- Purpose: stops a drone's wing from pitching on its mount. It links the cross brace at the main spar to a rear wing bolt.
- Datum: rear face of the brace and top of the fuselage deck; y aft, z up.
- Brace: two M5 screws come through it at z 8 and z 23, and reach 10 mm beyond its face.
- Rear bolt: M6, upright, at y 110, into a nut under the deck. Its head is 10 mm across.
- A tank strap, 1.2 mm thick, crosses the deck from y 40 to y 60 and must stay free.
- The wing's cover limits the height to 30 mm at the brace, falling evenly to 15 mm at the bolt.
- Round the bolt, a 24 mm boss of the cover comes down lower and is bonded to the arm. Its slot for the arm is 12.3 mm wide, 12.15 mm high from the deck, and ends at y 118.15. A 12.2 mm well above the slot takes the bolt's head.
- Load: 25 N m at the brace, in either direction.
- Two per aircraft, 300 a year.

The 25 N m becomes 25 / 0.110 = 227 N at the rear bolt. The bending moment falls toward that bolt, so the arm tapers with it: 25 mm deep at the brace and 9 mm just before the foot. This also follows the falling cover.

The underside runs 3 mm above the deck and leaves 1.8 mm over the strap. Only a 16 mm long foot bears on the deck, with a 12 mm high seat for the bolt. Radii of 12 mm ease the change of depth.

At 12 mm wide, the arm carries the bolt's 10 mm head. Three 9 mm holes lighten the web. At the rearmost one, which lies 0.3 mm below mid-depth, the moment is 12.3 N m on 442 mm³, or 28 MPa, a tenth of the yield of 6061-T6.

The root is tapped 12 mm deep for the two M5 screws. Threads in the end and a bolt hole across need solid metal, so the arm is milled from plate.

CAD program (build123d, mm):

```python
"""Torque arm. Carries the booms' pitching moment from the brace to a rear wing bolt, and bridges the tank's strap: 25 N m, 28 MPa.

The brief's datum lies at y = 140, z = 240 here; x = 0 is the arm's middle.
"""

from build123d import *

UP = (0, 0, 1)
AFT = (0, 1, 0)
SUB = Mode.SUBTRACT
CLEAR = {2.5: 2.9, 3: 3.4, 4: 4.5, 5: 5.5, 6: 6.6}  # clearance holes
DECK_Z = 240
WING_BOLT_Y = (130, 250)
SPAR_Y = WING_BOLT_Y[0]
JOINER = (20, 1.9, 360, 960)
REAR_BOLT_SEAT = 252
TORQUE_ARM_W, TORQUE_ARM_Z, TORQUE_ARM_FOOT, TORQUE_SCREW_Z, TORQUE_THREAD = 12, (243, 268), 16, (248, 263), 12


def around(middle, size):
    return (middle - size / 2, middle + size / 2)


def seat(point, way):
    """A frame at the point whose z looks that way."""
    return Plane(point, z_dir=way).location


def boss(d, length, way, *starts, mode=Mode.ADD):
    """A round boss from each start, in the part being built."""
    with Locations(*(seat(start, way) for start in starts)):
        Cylinder(d / 2, length, align=(Align.CENTER, Align.CENTER, Align.MIN), mode=mode)


def bore(d, depth, way, *starts):
    boss(d, depth, way, *starts, mode=SUB)


def holes(d, *centres):
    """Round holes in the sketch being built."""
    with Locations(*centres):
        Circle(d / 2, mode=SUB)


BRACE_Y = around(SPAR_Y, JOINER[0])
TORQUE_ARM_HOLES, TORQUE_ARM_HOLE_D = [(166, 254), (181, 252.5), (196, 251)], 9

(low, high), (heel, toe) = TORQUE_ARM_Z, around(WING_BOLT_Y[1], TORQUE_ARM_FOOT)
ramp = heel - 2 * (low - DECK_Z)
with BuildPart() as arm:
    with BuildSketch(Plane.YZ) as side_view:
        Polygon((BRACE_Y[1], low), (ramp, low), (heel, DECK_Z), (toe, DECK_Z), (toe, REAR_BOLT_SEAT), (ramp, REAR_BOLT_SEAT), (BRACE_Y[1] + TORQUE_THREAD, high), (BRACE_Y[1], high), align=None)
        fillet([v for v in side_view.vertices() if abs(v.X - ramp) < 0.01], 12)
        holes(TORQUE_ARM_HOLE_D, *TORQUE_ARM_HOLES)
    extrude(amount=TORQUE_ARM_W / 2, both=True)
    bore(5, TORQUE_THREAD, AFT, *[(0, BRACE_Y[1], z) for z in TORQUE_SCREW_Z])
    bore(CLEAR[6], REAR_BOLT_SEAT - DECK_Z, UP, (0, WING_BOLT_Y[1], DECK_Z))

result = arm.part
```
